Three of these grip the shank in a drill chuck. They slide along a cone and must stay parallel to the axis from 16 mm shanks down to 0.5 mm.

Positions are from the hood's front face and the axis, in the wide-open position. From there each part moves 22.1 mm forward and 8.05 mm inward.
- Hood: cone 22 mm across at the face, 20 degrees a side, ending in a 44.5 mm bore.
- Guide: a slot 7 mm wide, with ledges 10 mm wide overall, 2.25 mm below the cone's surface. The ledges push the part outward on opening.
- Screw head, 25.9 mm across: radial T-slot with a 4.5 mm throat through a lip 1.8 mm thick, then 7.5 mm wide and 2.2 mm high. Its floor is at 36.5 mm. It pushes and pulls.
- Opening: 16.5 mm wide open and 0.4 mm shut, where the three parts meet as the stop.

Thrust from the screw is up to 25 kN, shared by three. Hardened drill shanks rub on the part. 24,000 a year.

The gripping edge meets hardened shanks and the back slides under load, so the jaw is 100Cr6, milled from bar and hardened through to 60–62 HRC. Back, lips, sides and grip are then ground, the grip with three jaws together so that they match.

It is 28 mm long, with its tip 8.5 mm behind the hood's face when open. The back is rounded to 11 mm, tighter than the cone at its mouth, so it bears along its middle and not on its edges. Lips 9.5 mm wide and 2.2 mm deep ride on the ledges with 0.05 mm of play, over a 6.95 mm web.

The front flanks make 120 degrees, so three jaws close together. They end in a land 0.7 mm wide, as a knife edge would chip.

The foot is a tee 6.8 mm wide on a 4.2 mm neck, which lets the screw pull as well as push. The heel is cut off 13.4 mm above the land to stay inside the hood's bore. A small bevel at the tip lets a shank push the jaw aside.

The part in OpenSCAD (millimetres):

```openscad
// Jaw. The gripping land lies on Z, the tip at the origin.

$fn = 96;

PLAY = 0.05;
ROOT_R = 0.2;  // left by the wheel in ground corners
MOUTH_D = 22;
CONE = 20;  // degrees a side
SLOPE = tan(CONE);
BODY_Z = 42.5;
HEAD_L = 10;
HEAD_Z = BODY_Z - HEAD_L;
TEE_DEPTH = 4;
SLOT_W = 7;
TRACK_DEPTH = 2.25;
OPEN_D = 16.5;
SHUT_D = 0.4;
TIP_Z = 8.5;  // behind the hood's face when wide open; the tips stand 10 out on a 3 mm drill
TIP_LEAD = 0.5;  // lets a shank push a hanging jaw aside
JAW_L = HEAD_Z + TEE_DEPTH - TIP_Z;
JAW_H = 13.4;
JAW_W = SLOT_W - PLAY;
TIP_H = MOUTH_D / 2 + TIP_Z * SLOPE - OPEN_D / 2;
VEE = tan(120 / 2);  // the three jaws meet on flanks of 120 degrees
LAND = SHUT_D * VEE;
BACK_R = 11;
LIP_W = 9.5;
LIP_DEPTH = TRACK_DEPTH - PLAY;
FOOT_L = 2;
FOOT_W = 6.8;
HOOK_L = 2.5;
HOOK_W = 4.2;

flank = (LIP_W - LAND) / 2 / VEE;
eps = 0.01;

module blank() {
    linear_extrude(JAW_L)
        polygon([
            [0, -LAND / 2], [flank, -LIP_W / 2], [JAW_H, -LIP_W / 2],
            [JAW_H, LIP_W / 2], [flank, LIP_W / 2], [0, LAND / 2]
        ]);
}

// T-section, square to the back
module tee() {
    intersection() {
        offset(r = -ROOT_R) offset(delta = ROOT_R) union() {
            translate([0, -LIP_W]) square([LIP_DEPTH, 2 * LIP_W]);
            translate([0, -JAW_W / 2]) square([2 * BACK_R, JAW_W]);
        }
        translate([BACK_R, 0]) circle(BACK_R);
    }
}

// a tee that hooks into the screw's head
module foot_cut() {
    translate([-eps, 0, JAW_L])
        rotate([90, 0, 90])
            linear_extrude(JAW_H + 2 * eps)
                difference() {
                    square([2 * LIP_W, 2 * (FOOT_L + HOOK_L)], center = true);
                    square([HOOK_W, 2 * (FOOT_L + HOOK_L) + 2 * eps], center = true);
                    square([FOOT_W, 2 * FOOT_L], center = true);
                }
}

module tip_cut() {
    rotate([90, 0, 0])
        linear_extrude(2 * LIP_W, center = true)
            polygon([
                [-eps, -eps * VEE],
                [TIP_LEAD + eps, -eps * VEE],
                [-eps, (TIP_LEAD + eps) * VEE]
            ]);
}

module jaw() {
    difference() {
        intersection() {
            blank();
            translate([TIP_H, 0, 0])
                rotate([0, -CONE, 180])
                    linear_extrude(4 * JAW_L, center = true) tee();
        }
        foot_cut();
        tip_cut();
    }
}

jaw();
```
